Please design the backbone of the right-hand track frame. Datum: y forward from the sprocket axis, z up from the floor, u outboard from the belt's centre.

- An end plate closes the rear at y 297.
- Flat rails, u 82 to 147 either side, carry the walls at z 178 as far as y 1950.
- Two cross beams land on the top at z 395 and on the inboard wall at u −135, over a shoulder of radius 35.
- Idler blocks 247 across slide between the walls.
- The idler (axis y 2053, z 290; 420 diameter and 96 wide, with a central ridge of 454 diameter and 34 width) stands up through the top. It moves 90 back and 20 forward.
- The belt's inside passes the idler at radius 229.
- A grease valve at y 1158, z 290 must be reached from outboard, behind a cover with two M10 screws at y 1125 and 1315.

The tensioner pushes back with 92 kN at y 1108. Mud and stones all day. 300 a year.

The rollers and tensioner have to go in from below and from the front, so I leave the underside open: an inverted channel, 270 wide, folded from one 10 mm S355 laser blank. That saves the long corner seams of a box. The inside bend radius is 25, which gives the 35 shoulder the beams are coped to, and the walls stand 250 apart for the 247 blocks.

Between end plate and tensioner, 92 kN acts on about 6,580 mm², or 14 MPa. The thickness is there for bending and side blows.

The top has a slot 116 wide, open at the front and round-ended at y 1740. With the idler fully back, its tread still clears the round end by about 5. The nose rises underneath from y 1950 and stops at 2155, inside the belt even with the idler drawn back.

A 160 × 66 window with rounded corners exposes the grease valve. The cover's two screw holes are cut in the same blank and tapped.

The part in OpenSCAD (millimetres):

```openscad
// Right channel.

$fn = 96;
eps = 1;

AXIS_Z = 290;  // height of the sprocket and idler axes
// wall and bend radius
FRAME_W = 270;
FRAME_T = 10;
FRAME_R = 25;
FRAME_TOP = 395;
WALL_U = FRAME_W / 2 - FRAME_T;  // inside of the walls
SHOULDER_R = FRAME_R + FRAME_T;
SHOULDER_Z = FRAME_TOP - SHOULDER_R;
RAIL_T = 16;
RAIL_Z = 162;
RAIL_END = 1950;
WALL_Z = RAIL_Z + RAIL_T;
END_Y = 277;
END_T = 20;
FRAME_Y = END_Y + END_T;
NOSE_TOP_Y = 2120;
NOSE_Y = 2155;
NOSE_Z = [215, 315];
IDLER_SLOT_Y = 1740;
IDLER_SLOT_W = 116;
// over the grease valve
WINDOW_Y = 1220;
WINDOW_L = 160;
WINDOW_H = 66;
WINDOW_R = 15;
HATCH_SCREW_Y = 95;
COVER_SCREW_D = 10;

NOSE = [
    [RAIL_END, WALL_Z],
    [NOSE_Y, NOSE_Z[0]],
    [NOSE_Y, NOSE_Z[1]],
    [NOSE_TOP_Y, SHOULDER_Z - FRAME_T]
];

// A figure with a flat bottom and rounded top corners.
module arch(half, bottom, top, r) {
    hull() {
        translate([-half, bottom])
            square([2 * half, top - r - bottom]);
        for (x = [-1, 1])
            translate([x * (half - r), top - r])
                circle(r);
    }
}

// The bent sheet, longer and deeper than the finished channel.
module bent_sheet() {
    translate([0, NOSE_Y + eps, 0])
        rotate([90, 0, 0])
            linear_extrude(NOSE_Y - FRAME_Y + 2 * eps)
                difference() {
                    arch(FRAME_W / 2, WALL_Z - eps, FRAME_TOP, SHOULDER_R);
                    arch(WALL_U, WALL_Z - 2 * eps, FRAME_TOP - FRAME_T, FRAME_R);
                }
}

// The channel's outline seen from the side.
module side_outline() {
    translate([-FRAME_W, 0, 0])
        rotate([90, 0, 90])
            linear_extrude(2 * FRAME_W)
                polygon(concat(
                    [[FRAME_Y, WALL_Z]],
                    NOSE,
                    [[NOSE_TOP_Y, FRAME_TOP + 1], [FRAME_Y, FRAME_TOP + 1]]
                ));
}

// Slot in the top, open at the nose.
module idler_slot() {
    translate([0, 0, FRAME_TOP - FRAME_T - eps])
        linear_extrude(FRAME_T + 2 * eps)
            hull()
                for (y = [IDLER_SLOT_Y + IDLER_SLOT_W / 2, NOSE_TOP_Y + IDLER_SLOT_W])
                    translate([0, y])
                        circle(d = IDLER_SLOT_W);
}

// Window and its cover's screw holes, through the right wall.
module window() {
    rotate([90, 0, 90])
        linear_extrude(FRAME_W)
            translate([WINDOW_Y, AXIS_Z]) {
                offset(r = WINDOW_R)
                    square([WINDOW_L - 2 * WINDOW_R, WINDOW_H - 2 * WINDOW_R], center = true);
                for (k = [-1, 1])
                    translate([k * HATCH_SCREW_Y, 0])
                        circle(d = COVER_SCREW_D);
            }
}

difference() {
    intersection() {
        bent_sheet();
        side_outline();
    }
    idler_slot();
    window();
}
```
